- Four motor leads, each 3.6 mm across, pass from a cast bracket up into a connector box. This part guards them from the edges and seals the joint between the two castings.
- Datum: the flat top of the bracket, on the axis of the hole.
- Bracket: a 15 mm hole through a wall about 8 mm thick.
- Box: its sole lies metal to metal on the datum and is screwed down. Round the hole it has a recess 22 mm across and 1.6 deep. Above that, a tapered cast hole goes on to the floor's top, 4 mm above the datum, and widens from 15.4 to 15.8 mm on the way.
- Sealing: IP67, against coolant and oil.
- Temperature: 0 to about 100 °C.
- The leads do not move in use.
- Quantity: 10,000 a year.

One rubber piece does both jobs: a sleeve lines the hole and a flange on it seals the joint. FKM stands hot oil and coolant.

The flange is 2 mm thick and the recess 1.6 mm deep. Since the castings meet metal to metal, the squeeze is always 20 percent, however hard the screws are tightened. Rubber only changes shape, so the flange is 20 mm across in a 22 mm recess and has room to spread.

The sleeve is 14.8 mm outside, to slip into the bracket's 15 mm hole and the slightly wider one in the box, and 12 mm inside. Four leads in a bundle measure 3.6 × 2.41 = 8.7 mm, so they pass easily. It reaches 0.5 mm above the box's floor and about 1 mm below the bracket's wall, which covers every metal edge. Its ends are rounded by 0.6 mm.

It is moulded with the parting line round the flange's rim, away from the two sealing faces.

The part in CadQuery (millimetres):

```python
"""Lead grommet. It lines the leads' way through bracket and box, and its flange is the gasket between them.

z points up into the box. z = 0 is the middle of the flange, 0.8 mm above the bracket's top when fitted.
"""

import cadquery as cq

LEAD_WAY_D = 15
GROMMET_BORE = 12
GROMMET_RIM = 20
GROMMET_T = 2
GROMMET_L = 10
BOX_FLOOR = 4
RECESS_DEEP = 1.6

stem, bore, rim, t = LEAD_WAY_D / 2 - 0.1, GROMMET_BORE / 2, GROMMET_RIM / 2, GROMMET_T / 2
top = BOX_FLOOR - RECESS_DEEP / 2 + 0.5
grommet = (
    cq.Workplane("XZ")
    .polyline([(bore, -GROMMET_L), (stem, -GROMMET_L), (stem, -t), (rim, -t), (rim, t), (stem, t), (stem, top), (bore, top)])
    .close()
    .revolve(360, (0, 0), (0, 1))
    .faces("<Z or >Z")
    .edges()
    .fillet(0.6)
)

result = grommet
```
